Inside a waterjet's tank, upright posts hold the long plates that carry the cutting grid. Each post stands on the 6 mm steel floor and takes one 8 mm plate flat against its side. The plate has a 13.5 mm hole for one M12 screw, 459 above the floor, and its upper edge is at 584. It must come off when worn. Loose wear plates on the floor leave an opening of 20 x 168 mm round the post, its long side parallel to the carried plate.

The post takes up to 8.8 kN downward. It lives under water with garnet, and 384 are made a year.

The load hangs beside the post, not on it, so I look at bending first. With a 12 mm post and an 8 mm plate the offset is 10 mm, and 8.8 kN gives 88 N m. At the screw the post is 85 wide less its 12 mm hole, which makes about 50 MPa in bending and 10 in compression.

The grid loads the plate above the screw, so I count the height up to the plate's upper edge. As a free-standing strut 584 high, even with 85 wide taken all the way down, it buckles at about 19 kN, twice the load.

The shape is a trapezoid, laser-cut from 12 mm S235: 160 at the foot for a long weld on the thin floor, 80 at the top. The foot leaves 4 mm of the floor opening free all round for the weld. The M12 thread is cut in the post itself, so the carried plate is undone from one side, with no nut to hold under water. The post stops at 489, 30 above the screw.

The part in CadQuery (millimetres):

```python
"""Carrier post."""

import cadquery as cq

FLOOR = 6
FLOOR_Z = 150
WET_Z = FLOOR_Z + FLOOR
POST_THICK = 12
POST_FOOT = 160
POST_SCREW_Z = 615

screw = POST_SCREW_Z - WET_Z

result = (
    cq.Workplane("YZ")
    .polyline([(-POST_FOOT / 2, 0), (POST_FOOT / 2, 0), (40, screw + 30), (-40, screw + 30)])
    .close()
    .moveTo(0, screw)
    .circle(12 / 2)
    .extrude(POST_THICK / 2, both=True)
)
```
